This panel closes a 60 × 124 mm DIN rail supply and takes its terminals' wire pulls. In mm: x right from centre, y back from face, z up from bottom.

- Side walls: inner faces at x ±28.5, front edges at y 1.3 (4.6 at z 47–77), with tongues 6 × 0.4 at z 22, 102; slots 2.2 × 8.6 at (y, z) (17.2, 11), (23.5, 113). The left wall goes on last, with a 3 mm screw at (13.2, 113).
- Cover: edges y 7.3 (top edge 10.3 at x ±20.5), inner faces z 0.8, 123.2.
- Terminals, shoulders at y 2.1: output x ±19.7, z 103.4–122.1; input x ±13.8, z 4.3–18; signal x 9.2–23.1, z 79.2–91.2.
- Input board: face y 20.8, screws x ±18.3, z 11.5.
- Light guide 2.6 × 1.8 at (x, z) (18.2, 77); trimmer behind (18.3, 70.6).

Output wires pull 80 N at z 116.3. Fitters grip the sides. The walls run hot. Yearly need: 30,000.

Wire pulls end in this panel, beside hot walls, so I mould it in flame-retardant polycarbonate. The face is 2 mm thick, which leaves the blocks' shoulders 0.1 mm play.

Four arms carry barbs 7 mm long that reach 0.8 mm into the wall slots. An 80 N pull puts 80 × 105.3 / 102 / 2 = 41 N on each upper barb, or 41 / 5.6 = 7 MPa in bearing.

Only the right-hand arms flex, as the left wall is laid on afterwards. The shorter one strains by 1.5 × 1.6 × 0.8 / 10.4² = 1.8%, once. That leaves the upper left corner free for a stiff screw boss.

The output opening runs out at the top, because closing it would leave a strip only 0.7 mm high. 

Two long bosses carry the input board, and a tapered tube leads the screwdriver to the trimmer. Recesses 3.3 mm deep at the sides give fingers a hold.

CAD program (CadQuery, mm):

```python
"""Front panel."""

from math import radians, sqrt, tan
import cadquery as cq

WIDTH, HEIGHT, DEPTH, CHAMFER = 60, 124, 113, 7.3
SIDE, MID = WIDTH / 2, HEIGHT / 2
WALL_T = 1.5
COVER_T = 0.8
INSIDE = SIDE - WALL_T
TONGUE_Z, TONGUE_W, TONGUE_H = 22, 6, 0.4
HOOKS = [(17.2, 11), (23.5, HEIGHT - 11)]
SLOT_W = 2.2
PANEL_SCREW = (13.2, HOOKS[1][1])
PANEL_T, SKIRT_T, SKIRT_Y, LIP, PLAY, LOOSE, DRAFT = 2, 1.7, 6, 1.3, 0.1, 0.3, 0.6
SCOOP_W, SCOOP_D, SCOOP_FLAT, SCOOP_L = 6, 3.3, 29.4, 40.4
GROOVE_W, GROOVE_D, GROOVE_L = 3.6, 0.7, 30
LAMP, LAMP_W, LAMP_H, ADJUSTER, ADJUSTER_D = (18.2, 77), 2.8, 2, (18.3, 70.6), 4.4
ARM_W, BARB, BOSS_D, BOSS_L, PILOT, GUIDE_L = 8, 0.9, 6, 6.6, 2.3, 10
BOSSES = [(-18.3, 11.5), (18.3, 11.5)]
OUTPUT = dict(width=39.4, above=5.8, below=12.9, proud=1.5, depth=30)
INPUT = dict(width=27.6, above=3.3, below=10.4, proud=1.5, depth=21)
ALARM = dict(width=12, above=4.3, below=9.6, proud=0.5)
OUTPUT_AT = cq.Plane((0, -OUTPUT["proud"], 116.3), (-1, 0, 0), (0, 1, 0))
INPUT_AT = cq.Plane((0, -INPUT["proud"], 7.6), (1, 0, 0), (0, 1, 0))
ALARM_AT = cq.Plane((18.8, -ALARM["proud"], 85.2), (0, 0, 1), (0, 1, 0))
BACK_T = 1.3
OUTPUT_Y = OUTPUT["depth"] - OUTPUT["proud"] + BACK_T
INPUT_Y = INPUT["depth"] - INPUT["proud"] + BACK_T


def outline(corners):
    """A sketch from corners (u, v), or (u, v, radius) where they are rounded."""
    sketch = cq.Sketch().polygon([c[:2] for c in corners + corners[:1]])
    for u, v, r in (c for c in corners if len(c) == 3):
        sketch = sketch.reset().vertices(cq.selectors.NearestToPointSelector((u, v, 0))).fillet(r)
    return sketch.reset()


def both_ends(lower):
    """Corners (y, z) of the case's lower half, followed by their mirror images in the upper half."""
    return lower + [(y, HEIGHT - z, *r) for y, z, *r in reversed(lower)]


def both_sides(right):
    return right + [(-x, *rest) for x, *rest in reversed(right)]


def wall_edge():
    """A side wall's corners, as far as the panel meets them."""
    bevel = CHAMFER + LIP * sqrt(2)
    return both_ends([
        (LIP + SCOOP_D, MID - SCOOP_FLAT / 2), (LIP, MID - SCOOP_L / 2),
        (LIP, bevel - LIP), (bevel - COVER_T, COVER_T), (DEPTH, COVER_T)])


def nose(inset):
    """The front's lower corners (y, z), inset behind its face."""
    bevel = CHAMFER + inset * sqrt(2)
    return [(inset, bevel - inset, max(2.5 - inset, 0.5)), (bevel - COVER_T - PLAY, COVER_T + PLAY)]


def scoops(inset):
    """The two finger recesses, inset behind the face."""
    corners = both_ends([(inset - SCOOP_D, MID - SCOOP_L + SCOOP_FLAT / 2), (inset + SCOOP_D, MID - SCOOP_FLAT / 2)])
    wire = cq.Wire.makePolygon([cq.Vector(-SIDE, y, z) for y, z in corners], close=True)
    scoop = cq.Solid.extrudeLinear(wire, [], cq.Vector(2 * SCOOP_W, -2 * SCOOP_D, 0))
    return cq.Workplane(obj=scoop).mirror("YZ", union=True)


def hook_arm(y, z):
    return [(SKIRT_Y, z - ARM_W / 2 - 0.4), (y + SLOT_W / 2, z - ARM_W / 2), (y + SLOT_W / 2, z + ARM_W / 2), (SKIRT_Y, z + ARM_W / 2 + 0.4)]


def cone(x, z, y, r1, r2, length):
    """A cone on the front, pointing into the case."""
    return cq.Solid.makeCone(r1, r2, length, cq.Vector(x, y, z), cq.Vector(0, 1, 0))


skirt, (top_y, top_z) = INSIDE - PLAY, PANEL_SCREW
rim = [nose(PANEL_T)[1], (SKIRT_Y, sum(nose(PANEL_T)[1]) - SKIRT_Y)]
across = cq.Workplane("YZ", origin=(-SIDE, 0, 0))

hollow = (
    across.placeSketch(outline(both_ends(nose(PANEL_T) + [(DEPTH, COVER_T + PLAY)])))
    .extrude(WIDTH)
    .intersect(
        cq.Workplane("XY")
        .polyline(both_sides([(skirt - SKIRT_T, 0), (skirt - SKIRT_T + 0.35, OUTPUT_Y)]))
        .close()
        .extrude(HEIGHT)
    )
    .cut(scoops(PANEL_T + 0.3))
)

panel = across.placeSketch(outline(both_ends(nose(0) + rim))).extrude(WIDTH)
for hook in HOOKS:
    panel = panel.union(
        cq.Workplane("YZ", origin=(-SIDE, 0, 0)).polyline(hook_arm(*hook)).close().extrude(WIDTH)
    )
panel = (
    panel.cut(scoops(0))
    .faces("<Y")
    .edges()
    .filter(lambda e: abs(e.Center().z - MID) < SCOOP_L / 2)
    .fillet(2)
    .cut(hollow)
)

# seats of the walls
seat = (
    cq.Workplane("YZ", origin=(skirt, 0, 0))
    .polyline(wall_edge())
    .close()
    .extrude(2 * WALL_T)
    .union(
        cq.Workplane("YZ", origin=(skirt, 0, 0))
        .pushPoints([(LIP, TONGUE_Z), (LIP, HEIGHT - TONGUE_Z)])
        .rect(2 * TONGUE_H, TONGUE_W + 4 * PLAY)
        .extrude(2 * WALL_T)
    )
)
panel = panel.cut(seat).cut(seat.mirror("YZ"))

for y, z in HOOKS:
    catch = y - SLOT_W / 2 + LOOSE
    barb = (
        cq.Workplane("XY", origin=(0, 0, z - ARM_W / 2 + 0.5))
        .polyline([(skirt, catch), (skirt + BARB, catch), (skirt + BARB, catch + 0.5), (skirt, y + SLOT_W / 2)])
        .close()
        .extrude(ARM_W - 1)
    )
    panel = panel.union(barb).union(barb.mirror("YZ"))

# boss of the panel's screw
panel = panel.union(
    cq.Workplane(cq.Plane((BOSS_L / 2 - skirt, PANEL_T / 2, top_z), (1, 0, 0), (0, 1, 0)))
    .rect(BOSS_L, BOSS_D + 0.4)
    .extrude(top_y + BOSS_D / 2 - PANEL_T / 2, taper=DRAFT)
)
panel = panel.cut(
    cq.Workplane("YZ", origin=(-skirt, (PANEL_T + top_y - 3) / 2, top_z))
    .placeSketch(cq.Sketch().rect(top_y - 3 - PANEL_T, 3.4).vertices().fillet(0.6))
    .extrude(BOSS_L - 1.5, taper=1)
)
panel = panel.cut(
    cq.Workplane("YZ", origin=(-SIDE, top_y, top_z)).circle(PILOT / 2).extrude(WALL_T + BOSS_L + 1)
)

for x, z in BOSSES:
    panel = panel.union(cone(x, z, PANEL_T, BOSS_D / 2, BOSS_D / 2 - 0.2, INPUT_Y - PANEL_T))
    panel = panel.cut(cone(x, z, PANEL_T, PILOT / 2 - 0.1, PILOT / 2 + 0.07, INPUT_Y - PANEL_T))

for block, place, more in ((OUTPUT, OUTPUT_AT, 3), (INPUT, INPUT_AT, 0), (ALARM, ALARM_AT, 0)):
    width = block["width"] + 2 * LOOSE
    height = block["above"] + more + block["below"] + 2 * LOOSE
    spread = 2 * (2 * SKIRT_Y) * tan(radians(DRAFT))
    panel = panel.cut(
        cq.Workplane(place)
        .center(0, (block["above"] + more - block["below"]) / 2)
        .rect(width, height)
        .workplane(offset=2 * SKIRT_Y)
        .rect(width + spread, height + spread)
        .loft()
    )

panel = panel.cut(
    cq.Workplane("XZ", origin=(LAMP[0], 0, LAMP[1]))
    .placeSketch(cq.Sketch().rect(LAMP_W, LAMP_H).vertices().fillet(0.4))
    .extrude(-PANEL_T)
)

# a tube leads the screwdriver to the trimmer
panel = panel.union(cone(*ADJUSTER, 0, ADJUSTER_D / 2 + 0.9, ADJUSTER_D / 2 + 0.4, GUIDE_L))
panel = panel.cut(cone(*ADJUSTER, 0, ADJUSTER_D / 2, ADJUSTER_D / 2 - 0.5, GUIDE_L))

r = (GROOVE_W**2 / 4 + GROOVE_D**2) / (2 * GROOVE_D)
end = (GROOVE_L - GROOVE_W) / 2
panel = panel.cut(
    cq.Workplane("YZ", origin=(0, GROOVE_D - r, MID))
    .moveTo(0, -end - r)
    .threePointArc((r / sqrt(2), -end - r / sqrt(2)), (r, -end))
    .lineTo(r, end)
    .threePointArc((r / sqrt(2), end + r / sqrt(2)), (0, end + r))
    .close()
    .revolve(360, (0, 0, 0), (0, 1, 0))
)

result = panel
```
